Hung under a robot's hip link by two M3 bolts 22 mm apart across the leg, this piece carries a swinging foot unit at both ends of the unit's axis. From the centre of its top face, with y across the leg, the knee axis lies 66.5 mm down: at y = 19.5 a servo horn bears on it, with M2 screws 6 mm above and below the axis and a centre screw that must stay in reach, and at y = -18.9 the unit meets the inner end of a 3 x 8 x 4 mm bearing with a 9.5 x 0.9 mm flange, which it holds. A standing foot carries 14 N and can be pushed with 13 N along y, 55 mm below the knee; the resting robot's floor is 96.5 mm below the top face, everything gets wet, and twenty are needed a year.

Two arms in line and a flat top make a U, and one bent strip gives it without joints. I use 13 x 2.5 mm bar in aluminium 5052-H32, which bends well and resists pool water, and paint it black. The holes are drilled in a jig after bending, so that spring-back doesn't put the knee out of line. The bearing's seat is drilled under size in the same jig and reamed to 8 K7, 7.990 to 8.005 mm, which a drill alone can't hold; it is masked when the fork is painted.

The U is 44 mm wide outside and 39 inside. The bearing's flange lies on the outer face, so the bearing can't be pulled inward.

Each arm takes 6.5 N over 65 mm, about 420 N mm. The arms' 17 N couple and half the weight, 7 N, add 24 x 9.75 = 234 at the bolt hole, where the section modulus is 10 mm³. That makes 65 MPa, against a yield of about 190.

A 4.5 mm hole reaches the horn's centre screw. The arms run on 29 mm below the knee, 1 mm clear of the floor. Both have a 6 mm eye above it, and the horn's arm a 1.5 mm hole.

CAD program (FreeCAD, mm):

```python
"""Fork. U of flat bar, hanging from z = 0: the horn goes on its +y arm, the F693 bearing in the other."""

import FreeCAD as App
import Part
from FreeCAD import Vector

CLEAR = {2: 2.4, 2.5: 2.9, 3: 3.4, 5: 5.3}  # clearance holes by thread
HORN_PITCH = 12
SEAT_CHAMFER = 0.3
BRG_SEAT = 7.99  # K7 in aluminium, reamed; the bearing's flange also keeps it from going inward
FORK_Z = 96.5
KNEE_Z = 30
FORK_BOLT_PITCH = 22
FORK_W, FORK_H, FORK_STRIP, FORK_T, FORK_BEND_R, FORK_EYE_D, FORK_EYE_UP, FORK_HORN_D = 44, 95.5, 13, 2.5, 2.5, 6, 15, 4.5
FORK_SPARE_D, FORK_SPARE_UP = 1.5, 10  # small hole between eye and horn
HORN_Y = FORK_W / 2 - FORK_T


def mouths(body, radius, axis, level):
    """The round edges of that radius which lie at that level along the axis."""
    return [
        e for e in body.Edges
        if isinstance(e.Curve, Part.Circle)
        and abs(e.Curve.Radius - radius) < 0.001
        and abs(e.CenterOfMass.dot(axis) - level) < 0.01
    ]


def block(width, top, radius):
    """A block as wide as the strip, hanging from z = top, with its two upper bends rounded."""
    box = Part.makeBox(FORK_STRIP, width, FORK_H, Vector(-FORK_STRIP / 2, -width / 2, top - FORK_H))
    bends = [
        e for e in box.Edges
        if abs(e.CenterOfMass.z - top) < 0.01 and abs(abs(e.CenterOfMass.y) - width / 2) < 0.01
    ]
    return box.makeFillet(radius, bends)


def bore(diameter, y, z, depth):
    """A cylinder that starts at y and goes toward -y."""
    return Part.makeCylinder(diameter / 2, depth, Vector(0, y, z), Vector(0, -1, 0))


knee = KNEE_Z - FORK_Z
fork = block(FORK_W, 0, FORK_BEND_R + FORK_T).cut(block(2 * HORN_Y, -FORK_T, FORK_BEND_R))

holes = [
    Part.makeCylinder(CLEAR[3] / 2, FORK_T, Vector(0, y, -FORK_T))
    for y in (-FORK_BOLT_PITCH / 2, FORK_BOLT_PITCH / 2)
]
holes.append(bore(FORK_EYE_D, FORK_W / 2, knee + FORK_EYE_UP, FORK_W))
holes.append(bore(FORK_HORN_D, FORK_W / 2, knee, FORK_T))
for dz in (-HORN_PITCH / 2, HORN_PITCH / 2):
    holes.append(bore(CLEAR[2], FORK_W / 2, knee + dz, FORK_T))
holes.append(bore(FORK_SPARE_D, FORK_W / 2, knee + FORK_SPARE_UP, FORK_T))
holes.append(bore(BRG_SEAT, -HORN_Y, knee, FORK_T))
for hole in holes:
    fork = fork.cut(hole)

fork = fork.removeSplitter()
fork = fork.makeChamfer(SEAT_CHAMFER, mouths(fork, BRG_SEAT / 2, Vector(0, 1, 0), -FORK_W / 2))

result = fork
Part.show(result)
```
